- Carries the main circuit board under the rear deck of a bomb disposal robot, and lifts out for repair.
- Datum: x forward from the middle axle, y from the centreline, z from the ground.
- Two ledges along the hull's sides, tops at z 340, run inward from y ±212 to ±172. Each has M6 threads at x −630 and −565, y ±183. Rails higher up narrow the way in to y ±197.
- The board measures 100 mm along x by 160 mm along y. Six M3 standoffs, each with a 6 mm male thread, stand at x −645 and −555, y −95, −20 and 55.
- The hull's rear wall is at x −659; the turret's seat begins at x −440. Above the shelf, heads of M6 button screws stand 3.3 mm out of the rear wall, at z 373 and 417.
- Load: the board, its plugs and the shaking of solid tyres.
- Dry space inside the hull. Ten a year.

A light board between two ledges needs a bridge 344 mm long and little else. A flat 4 mm plate of 5052 aluminium does it, laser-cut and then tapped.

The thickness comes from the standoffs: 4 mm holds eight turns of M3, so no nuts are needed underneath, where nobody can reach once the shelf is in.

The plate is 110 mm by 390 mm. Along x that leaves 5 mm beyond the board at both edges, and 4 mm to the rear wall. The screw heads on that wall leave only 0.7 mm on the way down, so the shelf is held forward, where there is room, until it is below them. Across the hull it overlaps each ledge by 23 mm, and its ends pass 2 mm inside the rails, so it drops in from above.

Four 6.6 mm holes take the M6 screws from above. With those out, shelf and board lift away together.

CAD program (build123d, mm):

```python
"""Board shelf. x and y are the hull's; z starts at the shelf's underside, which lies on the ledges, 340 above the ground."""

import math
from build123d import *

CLEAR = {3: 3.4, 4: 4.5, 5: 5.5, 6: 6.6, 8: 9, 10: 11, 12: 13.5}  # ISO 273
LEDGE_TOP = 340
LEDGE_Y = 183
SEAT_HALF = 195
SHELF_T = 4
BOARD_HOLES = [(x, y) for x in (-75, 0, 75) for y in (-45, 45)]
STANDOFF = 10
BOARD_SHELF_X, BOARD_SHELF_SCREWS_X, MAIN_BOARD = (-655, -545), (-630, -565), (-600, -20)
CUT = Mode.SUBTRACT


def spot(axis, point, along):
    """The place of a point (y, z), (x, z) or (x, y) at a coordinate along x, y or z."""
    return Vector(*point[:"xyz".index(axis)], along, *point["xyz".index(axis):2])


def outline(points):
    """A sketch through corners (u, v) or (u, v, radius)."""
    corners = [p[:2] for p in points]
    if sum(a[0] * b[1] - a[1] * b[0] for a, b in zip(corners, corners[1:] + corners[:1])) < 0:
        corners.reverse()
    with BuildSketch() as sketch:
        Polygon(*corners, align=None)
        for u, v, radius in [p for p in points if len(p) > 2 and p[2]]:
            fillet(sketch.vertices().sort_by_distance((u, v, 0))[0], radius)
    return sketch.sketch


def oblong(u0, u1, v0, v1, radius=0):
    return outline([(u0, v0, radius), (u1, v0, radius), (u1, v1, radius), (u0, v1, radius)])


def slab(axis, sketch, a, b, mode=Mode.ADD):
    """Extrudes a sketch along x, y or z, from a to b."""
    plane = {"x": Plane.YZ.offset(a), "y": Plane.XZ.offset(-a), "z": Plane.XY.offset(a)}[axis]
    extrude(plane * sketch, amount=abs(b - a), dir=spot(axis, (0, 0), math.copysign(1, b - a)), mode=mode)


def rounds(axis, points, d, a, b, mode=Mode.ADD):
    with Locations(*[Plane(spot(axis, p, (a + b) / 2), z_dir=spot(axis, (0, 0), 1)) for p in points]):
        Cylinder(d / 2, abs(b - a), mode=mode)


def holes(axis, points, d, a, b):
    rounds(axis, points, d, a, b, CUT)


def where(frame, *point):
    return (frame * Pos(*point)).position


MAIN_PCB = Pos(*MAIN_BOARD, LEDGE_TOP + SHELF_T + STANDOFF) * Rot(0, 0, 90)

with BuildPart() as shelf:
    slab("z", oblong(*BOARD_SHELF_X, -SEAT_HALF, SEAT_HALF, 6), 0, SHELF_T)
    holes("z", [(x, s * LEDGE_Y) for x in BOARD_SHELF_SCREWS_X for s in (-1, 1)], CLEAR[6], 0, SHELF_T)
    holes("z", [tuple(where(MAIN_PCB, x, y, 0)) for x, y in BOARD_HOLES], 3, 0, SHELF_T)

result = shelf.part
```
